A play laser shines out through the black face of a home robot. This window closes its hole. Datum: the middle of the window's seat, z outward, square to it.

- Pass a red beam, 650 nm, from a laser whose mouth is 2.4 mm across, that enters at the datum at 54 degrees to z, and keep its dot sharp on the floor 0.5 m away.
- From outside, the hole should look as dark as the face.
- Seat: a pocket 5.1 mm across and 1.3 mm deep, whose wall leans 12 degrees from z; a 4 mm hole in its floor lets the beam in.
- Nothing may stand proud of the pocket, where a tongue or a cloth would catch it.
- 30,000 a year.

The beam crosses very aslant, so any curve or wedge in the window would smear or shift the dot. I keep both faces flat and parallel where the beam passes. A 1.1 mm plate then only shifts the beam sideways, by about 0.5 mm, which no one sees at half a metre.

Acrylic moulds clear between polished plates. Dyed deep red, it passes 650 nm but looks nearly black from outside.

The disc is about 4.8 mm across at its back and 4.7 mm in front, small enough for the pocket's leaning wall. That leaves a 0.4 mm ledge round the beam's hole for glue, but 0.1 mm at most beside the gate's flat. Its front lies 0.2 mm below the pocket's rim, and a 0.5 mm radius rounds its edge, which leaves room for a beam about 1.4 mm across. That is too little for a beam that fills the laser's 2.4 mm mouth: on the side to which it slants, its outer 0.5 mm would pass through the rounded edge and smear the dot. So I ask the laser's designer for a stop with a 1 mm hole, in black film stuck over its mouth, which also allows for the window's play in the pocket. If the beam fills the mouth evenly, only about a sixth of its light gets through, so the dot is dimmer. The laser doesn't have this stop yet, and until it does, a beam that fills the mouth still smears the dot. A small flat, 0.3 mm deep, takes the gate's stub, so that it can't hold the window off the wall. If the window sits off centre, a slit of up to 0.1 mm opens into the beam's hole at this flat, so the glue also fills the gap between flat and wall, to just below the pocket's rim. I use a black epoxy paste: it is too thick to run through the slit, doesn't fog acrylic as superglue can, and keeps the gap as dark as the face.

The model, in build123d:

```python
"""Laser window. Deep red. Its faces are flat and parallel where the beam passes, so that the dot stays sharp; only the rim is domed."""

import math
from build123d import *

DRAFT = 0.6
LASER_WINDOW_D = 4.8
WINDOW_THICK = 1
WINDOW_FLAT = 0.3
Y = Vector(0, 1, 0)
Z = Vector(0, 0, 1)


def slope(degrees):
    return math.tan(math.radians(degrees))


def post(d, tip, root, at=(0, 0), draft=DRAFT):
    """A round boss, or the pin that cores a hole: d across at its tip, and wider toward its root."""
    way = math.copysign(1, root - tip)
    plane = Plane((*at, tip), x_dir=(0.6, 0.8, 0), z_dir=Z * way)
    if not draft:
        return Solid.make_cylinder(d / 2, abs(root - tip), plane)
    return Solid.make_cone(d / 2, d / 2 + abs(root - tip) * slope(draft), abs(root - tip), plane)


with BuildPart() as window:
    add(post(LASER_WINDOW_D - 0.1, WINDOW_THICK + 0.1, 0, draft=2))
    fillet(window.edges().group_by(Axis.Z)[-1], 0.5)
    split(bisect_by=Plane((0, LASER_WINDOW_D / 2 - WINDOW_FLAT, 0), z_dir=Y.rotate(Axis.X, 2)), keep=Keep.BOTTOM)  # the gate lies on this flat; glue fills the gap between it and the pocket's wall

result = window.part
```
